Wheels and turntables are fastened to an outdoor servo through this piece, by 1.7 mm tapping screws at a radius of 7 to 8 mm, usually four of them at right angles. It must pass 2.63 N m at stall from a 25-tooth spline, module 0.22 and 5.9 mm across, that stands 4.3 mm above the fixed case, and is held on by an M3 x 5 screw with a 5.6 mm head that may not stand in the way of a flat wheel by more than 2 mm; plan for 200,000 a year.

A full disc supports a wheel all round, so the plate is 21 mm across and 2.2 thick, with its flat side towards the wheel. The screw's head, 2.4 mm high, sinks 0.9 mm into that side and stands 1.5 mm proud.

Twelve 1.4 mm holes are pilots for the tapping screws. They form four groups at right angles, each with one hole at 7.3 mm and one at 8 mm on either side of it, 26° away. This gives three ways to place four screws. At 8 mm, stall puts 2.63 / 0.008 / 4 = 82 N on each, and 1.8 mm of plate remains outside the hole.

Glass-filled nylon carries this and can be moulded with the fine socket in place. The 8.8 mm hub takes 2.8 mm of the spline and stays 1.5 mm clear of the case. Its grooves are 0.015 mm tight on the teeth, so the wheel has no play on the shaft.

CAD program (CadQuery, mm):

```python
"""Disc horn, drawn upside down: Z = 0 is the flat side towards the wheel, and Z runs from there towards the servo's case."""

import math
import cadquery as cq


class Gear:
    def __init__(self, module, teeth, shift, tip, backlash, angle=20):
        self.module, self.teeth, self.shift = module, teeth, shift
        self.tip, self.backlash, self.angle = tip, backlash, angle


EDGE_R = 0.4
SPLINE = Gear(0.22, 25, 0.2, 5.9, 0.03, angle=30)  # 25T servo spline
HORN_T, HUB_D, HUB_H, HORN_HOLE, HORN_DRAFT = 2.2, 8.8, 5.2, 1.4, 1
SOCKET_DEPTH, SOCKET_MAJOR, SOCKET_MINOR, SOCKET_GRIP = 2.8, 5.95, 5.3, 0.015  # a push fit on the 25T spline: each groove is narrower than its tooth
HEAD_SEAT_D, HEAD_SEAT_H = 6.2, 0.9
STAR_SCREW_HOLE = 3.1
DISC_D, DISC_INNER_R, DISC_OUTER_R, DISC_SPREAD = 21, 7.3, 8, 26


def polar(radius, angle):
    return radius * math.cos(angle), radius * math.sin(angle)


def level(z):
    return cq.Workplane("XY", origin=(0, 0, z))


def turned(*points):
    """Half section of a round piece from (diameter, z) corners."""
    return cq.Workplane("XZ").polyline([(d / 2, z) for d, z in points]).close()


def root_d(gear):
    return gear.module * (gear.teeth - 2.5 + 2 * gear.shift)


def half_tooth(gear, radius):
    """Half the angle that a tooth takes at this radius."""
    pressure, pitch_r = math.radians(gear.angle), gear.module * gear.teeth / 2
    here = math.acos(min(1, pitch_r * math.cos(pressure) / radius))
    at_pitch = (math.pi / 2 + 2 * gear.shift * math.tan(pressure)) / gear.teeth - gear.backlash / (2 * pitch_r)
    return at_pitch + (math.tan(pressure) - pressure) - (math.tan(here) - here)


def tooth_gaps(gear, z, depth):
    """The gaps between a gear's teeth; a tooth stands on +X."""
    root, tip = root_d(gear) / 2, gear.tip / 2 + 0.02
    foot = root + gear.module / 4
    step = 2 * math.pi / gear.teeth
    low, high = [[polar(r, step / 2 + side * (step / 2 - half_tooth(gear, r))) for r in (foot, 0.6 * foot + 0.4 * tip, tip)] for side in (-1, 1)]
    gap = (
        level(z)
        .moveTo(*low[0])
        .threePointArc(low[1], low[2])
        .lineTo(*polar(tip + gear.module, step / 2))
        .lineTo(*high[2])
        .threePointArc(high[1], high[0])
        .threePointArc(polar(root, step / 2), low[0])
        .close()
        .extrude(depth)
        .val()
    )
    return cq.Workplane("XY").polarArray(0, 0, 360, gear.teeth).eachpoint(lambda loc: gap.moved(loc))


def spline_socket():
    """The spline's own flanks, with its teeth thinned by the grip."""
    grooves = Gear(SPLINE.module, SPLINE.teeth, SPLINE.shift, SOCKET_MAJOR, SPLINE.backlash + SOCKET_GRIP, SPLINE.angle)
    floor = HUB_H - SOCKET_DEPTH
    return (
        level(floor)
        .circle(SOCKET_MAJOR / 2)
        .extrude(SOCKET_DEPTH)
        .cut(tooth_gaps(grooves, floor, SOCKET_DEPTH))
        .union(level(floor).circle(SOCKET_MINOR / 2).extrude(SOCKET_DEPTH))
    )


def horn(diameter, holes, screw_hole):
    """A plate with small through holes, here the screws' pilots, and a splined hub."""
    bore = turned(
        (0, 0), (HEAD_SEAT_D + 0.1, 0), (HEAD_SEAT_D, HEAD_SEAT_H), (screw_hole, HEAD_SEAT_H), (screw_hole, HUB_H - 0.5), (SOCKET_MINOR - 0.2, HUB_H - 0.5),
        (SOCKET_MAJOR + 0.25, HUB_H), (0, HUB_H),
    ).revolve(360, (0, 0), (0, 1))
    hub = level(HORN_T).circle(HUB_D / 2).extrude(HUB_H - HORN_T, taper=HORN_DRAFT)
    pilots = cq.Workplane("XY").pushPoints(holes).circle(HORN_HOLE / 2).extrude(HORN_T)
    return (
        cq.Workplane("XY")
        .circle(diameter / 2)
        .extrude(HORN_T, taper=HORN_DRAFT)
        .union(hub)
        .faces(">Z")
        .edges()
        .fillet(EDGE_R)
        .cut(spline_socket())
        .cut(bore)
        .cut(pilots)
    )


group = ((DISC_OUTER_R, -DISC_SPREAD), (DISC_INNER_R, 0), (DISC_OUTER_R, DISC_SPREAD))

result = horn(DISC_D, [polar(r, math.radians(90 * k + a)) for k in range(4) for r, a in group], STAR_SCREW_HOLE)
```
